- Joins four guide blocks, two side arms and two lifting chains into the carriage of a robot's lift.
- Datum: the blocks' mounting plane, the lift's centre line, and the top of the lower buffer.
- Blocks: centres at ±60, 43 and 163 up; each has four M5 threads, 32 × 36 apart, 8 deep.
- Side arms: 10 thick, inner faces at ±92, with M6 screws 43, 85, 123 and 163 up.
- Chain anchors: M6 from above, at ±23, 6 in front of the datum plane, seated 200 up.
- The lift's cover passes 14 in front of the datum plane.
- Load: 39 kg, with up to 200 N m tipping forward.
- Yearly need: 200.

Everything meets here within 14 mm of depth, so the part is one flat plate: S235, 184 × 200 × 12, laser-cut, then drilled and tapped in a jig. It clears the cover by 2 mm, so the sixteen block screws are countersunk flush.

The thickness comes from the edges. The side arms and the chains screw into them with M6, and 12 mm leaves 3 mm on either side of the thread. A thinner plate would need welded lugs, which would pull the block faces out of flat.

The side threads and their drill tips reach 15 mm in, nearly to the axes of the outer block screws. They lie at other heights, 18 mm or more away, so the holes don't meet. With 100 N m on each side arm, the outermost M6 screw carries under 0.8 kN in shear. The blocks, 120 mm apart, see about 0.8 kN each.

The model, in build123d:

```python
"""Carriage plate. y points forward and z up; the blocks' mounting plane lies at y = 68, the lift's centre line at x = 0, and the top of the lower buffer at z = 705."""

from build123d import *

PITCH = {2.5: 0.45, 3: 0.5, 4: 0.7, 5: 0.8, 6: 1, 8: 1.25, 10: 1.5, 12: 1.75, 16: 1.5, 20: 1, 24: 1.5}
CLEAR = {2.5: 2.9, 3: 3.4, 4: 4.5, 5: 5.5, 6: 6.6, 8: 9, 10: 11}
SUNK_HEAD = 2.24  # times the thread
X, Y, Z = Vector(1, 0, 0), Vector(0, 1, 0), Vector(0, 0, 1)
CUT = Mode.SUBTRACT
MAST_Y = (-44, -4)
GUIDE_H = 30
BLOCK_HOLES = (16, 18)
STAGE_RAIL_X = 60
CARRIAGE_BLOCKS_Z = (748, 868)
WEB_Y = (MAST_Y[1] + GUIDE_H, MAST_Y[1] + GUIDE_H + 12)
CARRIAGE_Y, CARRIAGE_HALF, CARRIAGE_Z = (WEB_Y[1] + GUIDE_H, WEB_Y[1] + GUIDE_H + 12), 92, 705
SHELF_T = 20
SHELF_Z = 925
SHEAVE_Y = 46
SHEAVE_R = 28
LEAF_CHAIN_X = 23


def at(x, y, z, out=Z, across=None):
    """A place on a face; out is the face's outward normal."""
    return Plane((x, y, z), x_dir=across or (Y if abs(out.X) > 0.9 else X), z_dir=out).location


def block(x0, x1, y0, y1, z0, z1, mode=Mode.ADD, r=0):
    """A block between faces; r rounds its upright edges."""
    with BuildSketch(Plane.XY.offset(min(z0, z1))) as outline:
        with Locations(((x0 + x1) / 2, (y0 + y1) / 2)):
            RectangleRounded(abs(x1 - x0), abs(y1 - y0), r) if r else Rectangle(abs(x1 - x0), abs(y1 - y0))
    extrude(outline.sketch, abs(z1 - z0), mode=mode)


def holes(places, d, depth):
    with Locations(*places):
        Cylinder(d / 2, depth, align=(Align.CENTER, Align.CENTER, Align.MAX), mode=CUT)


def tapped(places, m, depth):
    """Blind threads, drilled three pitches deeper."""
    holes(places, m, depth)
    holes(places, round(m - PITCH[m], 1), depth + 3 * PITCH[m])


def countersunk(places, m, depth):
    holes(places, CLEAR[m], depth)
    with Locations(*places):
        Cone(CLEAR[m] / 2, SUNK_HEAD * m / 2, (SUNK_HEAD * m - CLEAR[m]) / 2, align=(Align.CENTER, Align.CENTER, Align.MAX), mode=CUT)


SHELF_UNDER = SHELF_Z - SHELF_T


def block_screws(x, y, levels):
    return [at(side * x + i * BLOCK_HOLES[0], y, z + k * BLOCK_HOLES[1], Y) for side in (-1, 1) for z in levels for i in (-1, 1) for k in (-1, 1)]


CARRIAGE_ANCHORS = [at(x, SHEAVE_Y + SHEAVE_R, SHELF_UNDER) for x in (-LEAF_CHAIN_X, LEAF_CHAIN_X)]


def cheek_screws(x):
    return [at(x, sum(CARRIAGE_Y) / 2, z, X * (x / abs(x))) for z in (748, 790, 828, 868)]


with BuildPart() as carriage:
    block(-CARRIAGE_HALF, CARRIAGE_HALF, *CARRIAGE_Y, CARRIAGE_Z, SHELF_UNDER)
    countersunk(block_screws(STAGE_RAIL_X, CARRIAGE_Y[1], CARRIAGE_BLOCKS_Z), 5, CARRIAGE_Y[1] - CARRIAGE_Y[0])
    tapped(cheek_screws(-CARRIAGE_HALF) + cheek_screws(CARRIAGE_HALF), 6, 12)
    tapped(CARRIAGE_ANCHORS, 6, 17)

result = carriage.part
```
